Air rising through a round neck of 384 mm bore has to be led into the eye of a fan wheel at 1.18 m³/s with little leaking back past the eye, though the two must never touch at 3,450 rpm. Taking the shaft axis and the underside of the fan casing's floor as datums, the eye is a plain bore of 224 mm whose lower edge lies 108 mm up, the floor has a 336 mm opening with six M5 threads on a 352 mm circle, and welding leaves the eye off the threads' centre by more than a running gap allows. The part goes in from below through the neck once the wheel hangs in place, works in oily air with up to 2.3 kPa across it, and is wanted 120 times a year by a shop without press dies.

The gap at the eye decides this part. The throat is 218 mm outside, which leaves 3 mm all round, and it reaches 8 mm into the eye. The leak path is then π x 221 x 3 = 2,080 mm², about 6% of the throat's area.

A welded casing will not hold that gap, so the flange has 12 mm holes for its M5 bolts. Their 8 mm heads would pass through, so each bolt gets a washer 20 mm across and 1.5 mm thick, which still covers its hole when the bell is fully shifted. The bell can shift 3.5 mm each way, and is locked once it is centred on the wheel. At 376 mm across, the flange still clears the neck by 0.5 mm when fully shifted.

Air speeds up from 10 m/s in the neck to 1.18 / 0.0363 = 32.5 m/s in the throat. A cone with rounded bends at mouth and throat leads it in without a sharp edge.

It is a body of revolution, so I spin it from 1.5 mm DC01, a soft sheet steel, over one chuck. The throat is then cut open, the flange drilled and the bell painted.

The model, in build123d:

```python
"""Inlet bell. Goes in from below, through the neck. It floats on its own bolts, and is locked once three shims have centred it in the wheel's eye.
Z is the shaft axis, pointing up; z = 0 is the flange's underside, 1.5 below the underside of the casing's floor."""

from math import cos, radians, sin
from build123d import *

SCROLL_Z = 1932
BELL_D, BELL_T, BELL_MOUTH_R, BELL_CONE_H, BELL_GAP, BELL_LAP = 376, 1.5, 157, 88, 3, 8
BELL_MOUTH_BEND = 15
BELL_THROAT_BEND = 40
BELL_BOLTS, BELL_HOLE = (6, 352), 12  # bolts: how many, their circle; the bell shifts 3.5 each way on them
BELL_Z = SCROLL_Z - BELL_T
WHEEL_Z = 2172
WHEEL_H = 132
WHEEL_EYE_R = 112
CUT = Mode.SUBTRACT


def polar(radius, angle):
    return radius * cos(radians(angle)), radius * sin(radians(angle))


def ring_of(count, circle, start=0):
    return [polar(circle / 2, start + k * 360 / count) for k in range(count)]


def outline(plane, corners):
    """A face through corners (u, v) or (u, v, radius)."""
    with BuildSketch(plane) as sketch:
        Polygon(*[c[:2] for c in corners], align=None)
        for u, v, radius in (c for c in corners if len(c) == 3):
            fillet(sketch.vertices().sort_by_distance((u, v, 0))[0], radius)
    return sketch.sketch


def folded(plane, line, t):
    """The section of a sheet that lies left of a line. Inside radii are one thickness, or a corner's third number."""
    points = [Vector(p[0], p[1]) for p in line]
    ways = [(b - a).normalized() for a, b in zip(points, points[1:])]
    near, far = [], []
    for given, p, a, b in zip(line, points, [ways[0], *ways], [*ways, ways[-1]]):
        q = p + Vector(-a.Y - b.Y, a.X + b.X) * (t / (1 + a.dot(b)))
        turn, r = a.cross(b).Z, given[2] if len(given) == 3 else t
        radii = ((), ()) if abs(turn) < 1e-9 else ((r + t,), (r,)) if turn > 0 else ((r,), (r + t,))
        near.append((p.X, p.Y, *radii[0]))
        far.append((q.X, q.Y, *radii[1]))
    return outline(plane, near + far[::-1])


def circles(plane, places, d):
    with BuildSketch(plane) as sketch:
        with Locations(*places):
            Circle(d / 2)
    return sketch.sketch


def drill(plane, places, d, reach=10):
    """Round holes through all that lies within reach of the plane."""
    extrude(circles(plane, places, d), reach, both=True, mode=CUT)


def bell_line():
    """The air side of the bell, from its throat to its rim."""
    throat, top = WHEEL_EYE_R - BELL_GAP - BELL_T, WHEEL_Z - WHEEL_H + BELL_LAP - BELL_Z
    return [(throat, top), (throat, BELL_CONE_H, BELL_THROAT_BEND), (BELL_MOUTH_R, 0, BELL_MOUTH_BEND), (BELL_D / 2, 0)]


with BuildPart() as piece:
    revolve(folded(Plane.XZ, bell_line(), BELL_T), Axis.Z)
    drill(Plane.XY, ring_of(*BELL_BOLTS), BELL_HOLE)

result = piece.part
```
